A sewer camera's pod tilts 135° each way between two fork arms. This is the left pivot, fixed in its arm. The pod's wires pass through it in a braided sleeve 3 mm across, which mustn't be bent tighter than 6.5 mm radius.

Depths in mm, positive from the arm's inner face toward the pod:
- Arm: bore 13 from 0 to −8, widened to 15.4 from 0 to −2.8 for an O-ring 13 × 1.5.
- Wire way in the arm: 5 mm, square to the pivot, its axis at −6, arriving from one side.
- Pod's lip seal for a 10 mm shaft: 0.7 to 4.7.
- Ball bearing 8 × 16 × 5: 5 to 10.
- Ring magnet, bore 8, glued on: 11.5 to 14.5. It reports the angle.

The pod may push sideways with 130 N. Water and grit reach the seal. Sixty are needed yearly.

The wires have to turn a right angle inside a head only 13 mm across. I mill a 5 mm slot into the head from the side, in line with the arm's wire way. It opens into a bell mouth of 3 mm radius, which leads the sleeve into a 4 mm bore without a sharp edge.

The rest is turned from 420 stainless, hardened and ground, because the pod's seal rubs on it. The head is 0.03 mm over size and pressed into the arm. A thin flange in front of it closes the O-ring's space, so the ring seals round the press fit.

From the 10 mm seal land a small taper and a step lead down to 8 mm for the bearing and magnet. At the arm's face 130 N bends the hollow land with 130 × 7.5 / 96 = 10 MPa, so the wire bore costs no useful strength.

The model, in FreeCAD:

```python
"""Trunnion. The left one: it passes the loom, and carries the tilt's magnet."""

import math
import FreeCAD as App
import Part
from FreeCAD import Vector

LEAD = 0.4
RING_TAPER = 30
RING_DEEP = 1.2
PRESS = 0.03
END_PLAY = 0.2
TILT_CLUTCH = (8, 7, 16, 1)
SLIP = 0.03
B688 = (8, 16, 5)
TILT_SEAL = (10, 16, 4)
FORK_Y = 24.5
WAY_D = 5
WAY_Y = 30.5
TRUNNION_BELL = 3
TRUNNION_HEAD_D = 13
TRUNNION_HEAD_L = 8
TRUNNION_FLANGE_T = 0.8
TRUNNION_BORE = 4
TRUNNION_END = 9.5
TRUNNION_RING_D, TRUNNION_SLOT_AT = TRUNNION_HEAD_D + 2 * RING_DEEP, FORK_Y - WAY_Y + WAY_D / 2
TILT_BEARING_Y = 14.5
TRUNNION_SHOULDER, TRUNNION_L = FORK_Y - TILT_BEARING_Y - B688[2], FORK_Y - TRUNNION_END


def run(rise, taper):
    """The length of a taper that rises so far."""
    return rise / math.tan(math.radians(taper))


TRUNNION_SEAT_END = FORK_Y - TILT_BEARING_Y - END_PLAY


def trunnion_slot():
    """Leads the liner from the arm's way, on +x, into the bell mouth."""
    corner = Vector(0, -WAY_D / 2, TRUNNION_SLOT_AT - TRUNNION_HEAD_L)
    return Part.makeBox(TRUNNION_HEAD_D, WAY_D, TRUNNION_HEAD_L, corner)


def trunnion_skin(length, lead):
    """z runs inward from the arm's face."""
    head = (TRUNNION_HEAD_D + PRESS) / 2
    flange = TRUNNION_RING_D / 2 - 0.1
    land = TILT_SEAL[0] / 2
    journal = (TILT_CLUTCH[0] - SLIP) / 2
    return [
        (head - LEAD, -TRUNNION_HEAD_L),
        (head, -TRUNNION_HEAD_L + LEAD),
        (head, -TRUNNION_FLANGE_T),
        (flange, -TRUNNION_FLANGE_T),
        (flange, 0),
        (land, 0),
        (land, TRUNNION_SHOULDER - run(LEAD, RING_TAPER)),
        (land - LEAD, TRUNNION_SHOULDER),
        (B688[0] / 2, TRUNNION_SHOULDER),
        (B688[0] / 2, TRUNNION_SEAT_END),
        (journal, TRUNNION_SEAT_END),
        (journal, length - lead),
        (journal - lead, length),
    ]


way = TRUNNION_BORE / 2
cup = way + TRUNNION_BELL + 0.2

# Half the section, as (radius, z)
corners = [
    (way + TRUNNION_BELL, TRUNNION_SLOT_AT),
    (cup, TRUNNION_SLOT_AT),
    (cup, -TRUNNION_HEAD_L),
    *trunnion_skin(TRUNNION_L, 0.2),
    (way + LEAD, TRUNNION_L),
    (way, TRUNNION_L - LEAD),
    (way, TRUNNION_SLOT_AT + TRUNNION_BELL),
]
points = [Vector(r, 0, z) for r, z in corners]

# The bell mouth
inset = TRUNNION_BELL * (1 - math.sqrt(0.5))
bell = Part.Arc(points[-1], Vector(way + inset, 0, TRUNNION_SLOT_AT + inset), points[0]).toShape()

section = Part.Face(Part.Wire(Part.makePolygon(points).Edges + [bell]))
trunnion = section.revolve(Vector(0, 0, 0), Vector(0, 0, 1), 360)
trunnion = trunnion.cut(trunnion_slot()).removeSplitter()

result = trunnion
Part.show(result)
```
